Grippers bolt to this end piece of a 10 kg robot arm, which also houses the tool electronics. Its tool face, 36 mm from the mounting face that serves as datum, follows ISO 9409-1-50-4-M6; at the datum it meets a 62 mm recess 3 mm deep, eight M3 threads on 68 mm from 22.5° and a 3 mm dowel at 192°, and it covers a 56 mm circuit board whose eight lamps, 45° apart from 0°, shine out through a clear ring 80 mm outside, 76 mm inside and 4.8 mm high. Two push buttons at 0° and 270° and a socket at 180° have M12 × 0.75 threads and stand 15 mm from the datum; the load's centre lies up to 100 mm off the tool face, the last joint peaks at 70 N m, operators' hands touch the piece, and 1,500 a year are wanted.

The standard's close fits decide the route: 6061-T6 bar, turned and milled, then tumbled for the hands that hold it and anodised. The face has a 63 mm rim, a 31.5 mm recess, four M6 threads on 50 mm and a 6 mm dowel hole.

A 58 mm room covers the board and ends 23 mm above the datum. That leaves 13 mm under the tool face, so the M6 holes, drilled 10 mm deep, stay closed.

The M3 screws go in from the tool side, so the piece comes off without disturbing the joint. Their sunk heads cut about 0.7 mm into the 63 mm rim at eight places; the rest of the rim still centres a tool.

A 75.4 mm neck carries the clear ring. Eight windows, 6.35 mm wide, let the lamps shine through it and lie between the screws. Flat seats 15.9 mm across sink the buttons and socket into the 80 mm body.

The part in CadQuery (millimetres):

```python
"""Tool flange. z runs toward the tool face, at z = 47; the mounting face, which is the datum, lies at z = 11."""

from math import cos, radians, sin
import cadquery as cq

TOOL_DISTANCE = 106
LEAD = 0.5  # lead-in chamfer
LINK_PLAY = 0.08
SCREW_CLEAR = 3.4
WRIST_PORT_Z = 59  # from the seam to the port's axis
WRIST_PILOT = 62
TOOL_LENGTH = TOOL_DISTANCE - WRIST_PORT_Z
TOOL_BASE = 11
TOOL_D = 80
LIGHT_BORE = 76
LIGHT_HEIGHT = 5
FACE_D, FACE_HEIGHT, FACE_CIRCLE, FACE_RECESS, FACE_DOWEL = 63, 6.5, 50, 31.5, 6
TOOL_CIRCLE = 68
TOOL_SEAT = 35
TOOL_ROOM = 58
TOOL_CEILING = 34
WINDOW = 6.35
BUTTON_Z, BUTTON_D, BUTTON_SEAT, BUTTON_M = 26, 15.875, 37.5, 12
BUTTON_ANGLES, SOCKET_ANGLE = (0, 270), 180


def polar(r, angle):
    return r * cos(radians(angle)), r * sin(radians(angle))


def circle_of(d, count, start=0):
    return [polar(d / 2, start + 360 * k / count) for k in range(count)]


def top(z):
    return cq.Plane((0, 0, z), (1, 0, 0), (0, 0, 1))


def under(z):
    return cq.Plane((0, 0, z), (1, 0, 0), (0, 0, -1))


def side(angle, r, z):
    return cq.Plane((*polar(r, angle), z), (0, 0, 1), (*polar(1, angle), 0))


def flipped(spots):
    return [(x, -y) for x, y in spots]


def drill(part, face, spots, d, depth):
    return part.copyWorkplane(cq.Workplane(face)).pushPoints(spots).hole(d, depth)


def tool_spots():
    return circle_of(TOOL_CIRCLE, 8, 22.5)


def tool_dowel():
    return [polar(TOOL_CIRCLE / 2, 180 + 12)]


def tool_flange_outline():
    """(diameter, z) up the outside, then down the inside."""
    pilot, neck, rim = WRIST_PILOT - LINK_PLAY, LIGHT_BORE - 0.6, FACE_D - 0.02  # 63 h8
    z0, z1, z2 = TOOL_BASE - 2, TOOL_BASE + LIGHT_HEIGHT, TOOL_LENGTH - FACE_HEIGHT
    return [(pilot - 1, z0), (pilot, z0 + LEAD), (pilot, TOOL_BASE), (neck, TOOL_BASE), (neck, z1), (TOOL_D, z1), (TOOL_D, z2 - 1), (TOOL_D - 2, z2),
            (rim, z2), (rim, TOOL_LENGTH - LEAD), (rim - 1, TOOL_LENGTH),
            (FACE_RECESS + 1, TOOL_LENGTH), (FACE_RECESS, TOOL_LENGTH - LEAD), (FACE_RECESS, z2), (0, z2),
            (0, TOOL_CEILING), (TOOL_ROOM, TOOL_CEILING), (TOOL_ROOM, z0)]


flange = (
    cq.Workplane("XZ")
    .polyline([(d / 2, z) for d, z in tool_flange_outline()])
    .close()
    .revolve(360, (0, 0, 0), (0, 1, 0))
)

# a window for each lamp
flange = (
    flange.copyWorkplane(cq.Workplane(top(TOOL_BASE + LIGHT_HEIGHT - 0.5)))
    .polarArray(TOOL_CIRCLE / 2, 0, 360, 8)
    .rect(14, WINDOW)
    .cutBlind(-TOOL_BASE)
)

# tool screws: M6 threads, then the drilled holes under the taps
face = top(TOOL_LENGTH)
flange = drill(flange, face, circle_of(FACE_CIRCLE, 4, 45), 6, 8)
flange = drill(flange, face, circle_of(FACE_CIRCLE, 4, 45), 5, 10)

# tool dowel, reamed
flange = drill(flange, face, [(FACE_CIRCLE / 2, 0)], FACE_DOWEL, 7)
flange = drill(flange, face, [(FACE_CIRCLE / 2, 0)], FACE_DOWEL - 0.2, 7.6)

# screw heads and flange screws
flange = drill(flange, face, tool_spots(), 6.35, TOOL_LENGTH - TOOL_SEAT)
flange = drill(flange, under(TOOL_BASE), tool_spots(), SCREW_CLEAR, TOOL_SEAT - TOOL_BASE)

# dowel hole, reamed
flange = drill(flange, under(TOOL_BASE), flipped(tool_dowel()), 3.03, 6)
flange = drill(flange, under(TOOL_BASE), flipped(tool_dowel()), 2.8, 6.6)

# bezel seats and threads
for angle in (*BUTTON_ANGLES, SOCKET_ANGLE):
    flange = drill(flange, side(angle, TOOL_D / 2, BUTTON_Z), [(0, 0)], BUTTON_D, TOOL_D / 2 - BUTTON_SEAT)
    flange = drill(flange, side(angle, BUTTON_SEAT, BUTTON_Z), [(0, 0)], BUTTON_M, 10)

result = flange
```
